- Fixed frame of a three-finger robot gripper. It sits on the front face of an air cylinder and anchors the links that swing the fingers.
- Datum: cylinder axis and front face. The face is 34 mm square, with four M5 threads on a 24 mm square and a central boss 15 mm across, 1.5 high.
- Three link pivots at 120°, 36 mm from the axis and 2.5 above the face; one arm points square to a side of the hole pattern. Each pivot has a link on both sides, seated 21.8 mm apart on M3 × 10 screws that reach in 6.6 mm.
- A 16 mm hub comes down the axis to the level of the boss. Other moving parts come down to 9.3 mm above the face within R 15, and to 5.5 between R 15 and R 28. Screw heads on the square may reach 8.
- Each link pushes with up to 90 N.
- Light weight matters. Indoors, wiped damp. 500 a year.

The pivots must stay true to the cylinder's axis, so the plate locates on the boss with a 15.1 mm bore and the four screws only clamp. A 45 mm disc carries their 9.5 mm heads, which reach 21.7 mm from the axis.

Three arms, 17.6 mm wide and 5 thick, run out to 10 mm barrels. Two links load an arm with 180 N at 13.5 mm beyond the disc: 2,430 / 73 mm³ = 33 MPa. Aluminium 6061-T6 takes that easily and saves weight over steel. The 5 mm top also stays under the parts that sweep 5.5 mm above the face.

The barrels are 21.8 mm long, so their ends are the link seats and need no spacers. They are tapped M3 for 7.5 mm from each end, past the screws' 6.6.

An 18 mm bore above the boss clears the hub by 1 mm all round. It runs up through a collar whose top is 9 mm above the face. At 500 a year I mill the plate from both faces and drill the barrels in a jig.

The model, in build123d:

```python
"""Base plate. Origin on the cylinder's axis at the height of the link pivots, 2.5 above its front face; first arm along +x, z away from the cylinder."""

from build123d import *

ON_FLOOR = (Align.CENTER, Align.CENTER, Align.MIN)
FROM_AXIS = (Align.MIN, Align.CENTER)
M2, M3, M4, M5 = 2, 3, 4, 5
TAP_DRILL = {M3: 2.5, M4: 3.3, M5: 4.2}
CLEARANCE_HOLE = {M2: 2.4, M3: 3.2, M4: 4.5, M5: 5.5}
LEAD_IN = 0.3  # chamfer at the mouth of the bore for the boss
MOUNT_SQUARE = 24
BOSS_HEIGHT = 1.5
FINGERS = 3
A_RADIUS = 36
SHEET = 1.9  # thickness of the links, and of the plates at a finger's sides
BARREL_D = 10
BARREL_THREAD_DEPTH = 7.5
BASE_D, BASE_T, BASE_ARM_WIDTH, BASE_ARM_FILLET, BASE_BLEND = 45, 5, 17.6, 5, 4
COLLAR_D, COLLAR_HEIGHT, COLLAR_BORE = 24, 4, 18
PILOT_D = 15.1  # takes the cylinder's boss
ROOT_WIDTH = 18
BARREL_LENGTH = ROOT_WIDTH + 2 * SHEET


def inside_corners(sketch, radius):
    """The corners of a three-armed outline that lie within radius of its centre."""
    return sketch.vertices().filter_by(lambda v: v.center().length < radius)


def barrel_arm(radius, thickness, width, blend):
    """The end of an arm along +x: a flat that blends into a round barrel at radius."""
    with BuildPart() as arm:
        with BuildSketch(Plane.XZ) as side:
            with Locations((radius, 0)):
                Circle(BARREL_D / 2)
                Rectangle(BARREL_D, thickness, align=(Align.MAX, Align.CENTER))
            fillet(side.vertices().filter_by_position(Axis.X, radius - BARREL_D / 2, radius), blend)
        extrude(amount=width / 2, both=True)
    return arm.part


arm = barrel_arm(A_RADIUS, BASE_T, BASE_ARM_WIDTH, BASE_BLEND)
with BuildPart() as base:
    with BuildSketch() as plan:
        Circle(BASE_D / 2)
        with PolarLocations(0, FINGERS):
            Rectangle(A_RADIUS, BASE_ARM_WIDTH, align=FROM_AXIS)
        fillet(inside_corners(plan, BASE_D / 2 + 1), BASE_ARM_FILLET)
    extrude(amount=BASE_T / 2, both=True)
    Cylinder(COLLAR_D / 2, BASE_T / 2 + COLLAR_HEIGHT, align=ON_FLOOR)
    with PolarLocations(0, FINGERS):
        add(arm)
    with PolarLocations(A_RADIUS, FINGERS):
        Cylinder(BARREL_D / 2, BARREL_LENGTH, rotation=(90, 0, 0))
        Cylinder(TAP_DRILL[M3] / 2, BARREL_LENGTH, rotation=(90, 0, 0), mode=Mode.SUBTRACT)
        with GridLocations(0, BARREL_LENGTH - BARREL_THREAD_DEPTH, 1, 2):
            Cylinder(M3 / 2, BARREL_THREAD_DEPTH, rotation=(90, 0, 0), mode=Mode.SUBTRACT)
    with Locations((0, 0, BOSS_HEIGHT - BASE_T / 2)):
        Cylinder(COLLAR_BORE / 2, BASE_T + COLLAR_HEIGHT, align=ON_FLOOR, mode=Mode.SUBTRACT)
    Hole(PILOT_D / 2)
    with Locations((0, 0, -BASE_T / 2)):
        Cone(PILOT_D / 2 + LEAD_IN, PILOT_D / 2, LEAD_IN, align=ON_FLOOR, mode=Mode.SUBTRACT)
    with GridLocations(MOUNT_SQUARE, MOUNT_SQUARE, 2, 2):
        Hole(CLEARANCE_HOLE[M5] / 2)

result = base.part
```
